- Keeps a server's side rail from sliding back off the chassis, until a finger releases it.
- Sits on the outer face of the rail's web. Datum: the centre of a 7 mm keyhole, whose 4.2 mm slot runs 9 mm to the rear.
- A chassis stud (4 mm neck, 6 mm head, 1.5 mm high above the web) enters the keyhole and moves to the end of the slot. It must then be trapped there.
- Fixing holes for 3 mm rivets: 35 mm in front of the keyhole, 6.5 mm either side of the centre line.
- The rail later slides past fixed steel lugs. These start 1.9 mm above the web and 8.3 mm off the centre line.
- Released by hand, without tools, a few times in its life.
- 200,000 a year.

A flat spring does the whole job: the stud lifts it on entering, and it drops behind the stud's head. It is hard 301 stainless strip, 0.5 mm thick. Lifted 1.5 mm at the keyhole, 28.5 mm from its root, an even strip would see about 265 MPa, far below what hard strip bears.

The leaf is 52.5 mm long and 20 mm wide at its root, with a waist of 11 mm where it bends. It arches 0.9 mm off the web and comes down again at the nose. The nose has a notch 6.4 mm wide, whose closed end stands 1 mm in front of the trapped head.

Either side of the notch a tip turns up 2.4 mm for the finger. The tips are higher than the lugs' lower edges, so they are only 14 mm across and pass 1.3 mm inside them.

A progressive die makes it, with 2 mm bend radii, four thicknesses, for the hard strip. The arch is overbent so that the nose presses on the rail.

The model, in OpenSCAD:

```openscad
/*
Leaf. The origin is the middle of its front edge, on the web's outer face,
with +x to the front; the keyhole's centre is at x = -39.5.
*/

$fn = 96;

WEB = 13.2;
BACK = 7.2;
RIVET_PLAY = 0.1;
LEAF_L = 52.5;
LEAF_T = 0.5;
LEAF_R = 2;
LEAF_ROOT = -11;
LEAF_RIVET_X = -4.5;
LEAF_RIVET_Y = 6.5;
LEAF_RIVET_D = 3;
LEAF_SIDE = [[0, 0], [LEAF_ROOT, 0], [-24, 0.9], [-45.5, 0], [-LEAF_L, 2.4]];
LEAF_FACE_RS = [LEAF_R + LEAF_T, LEAF_R, LEAF_R + LEAF_T];
LEAF_TIP_Y = 7;
LEAF_HALF = [
    [0, 10, 2],
    [-9, 10, 2],
    [-9, 5.5, 2],
    [-24, 5.5, 20],
    [-39, 10, 12],
    [-43, 10, 4],
    [-47, LEAF_TIP_Y, 4],
    [-LEAF_L, LEAF_TIP_Y, 1.5],
    [-LEAF_L, 3.2, 1.5],
    [-44.5, 3.2, 0.5]
];
ARC_STEP = 2; // degrees per facet of a rounded corner

function unit(v) = v / norm(v);
function reversed(list) = [for (i = [len(list) - 1 : -1 : 0]) list[i]];
function xy(corner) = [corner[0], corner[1]];

// The points of a rounded corner at p, with u and v towards its neighbours.
function arc(p, r, u, v) =
    let (
        half = acos(u * v) / 2,
        centre = p + unit(u + v) * r / sin(half),
        start = p + u * r / tan(half) - centre,
        from = atan2(start[1], start[0]),
        turn = (180 - 2 * half) * sign(cross(v, u)),
        steps = ceil(abs(turn) / ARC_STEP)
    )
    [for (k = [0 : steps])
        let (a = from + turn * k / steps)
        centre + r * [cos(a), sin(a)]];

// A closed outline from corners with their radii.
module outline(corners) {
    n = len(corners);
    polygon([
        for (i = [0 : n - 1])
            let (
                p = xy(corners[i]),
                r = corners[i][2],
                u = unit(xy(corners[(i + n - 1) % n]) - p),
                v = unit(xy(corners[(i + 1) % n]) - p)
            )
            each (r == 0 ? [p] : arc(p, r, u, v))
    ]);
}

// Completes half an outline across y = 0.
function both_sides(half) =
    concat(half, [for (c = reversed(half)) [c[0], -c[1], c[2]]]);

// The corners of a bent strip's section, from the corners of one face.
function strip(points, radius, t) =
    let (
        n = len(points),
        rs = concat([0], radius, [0]),
        normals = [for (i = [0 : n - 2])
            let (d = unit(points[i + 1] - points[i]))
            [d[1], -d[0]]],
        near = [for (i = [0 : n - 1]) [points[i][0], points[i][1], rs[i]]],
        far = [for (i = [0 : n - 1])
            let (
                a = normals[max(i - 1, 0)],
                b = normals[min(i, n - 2)],
                p = points[i] + (a + b) * t / (1 + a * b),
                far_r = rs[i] == 0 ? 0 : rs[i] + t * sign(cross(a, b))
            )
            [p[0], p[1], far_r]]
    )
    concat(near, reversed(far));

module leaf() {
    difference() {
        intersection() {
            rotate([90, 0, 0])
                linear_extrude(height = 2 * WEB, center = true)
                    outline(strip(LEAF_SIDE, LEAF_FACE_RS, LEAF_T));
            linear_extrude(height = 2 * BACK, center = true)
                outline(both_sides(LEAF_HALF));
        }
        for (y = [-LEAF_RIVET_Y, LEAF_RIVET_Y])
            translate([LEAF_RIVET_X, y, 0])
                cylinder(d = LEAF_RIVET_D + RIVET_PLAY, h = 2 * BACK, center = true);
    }
}

leaf();
```
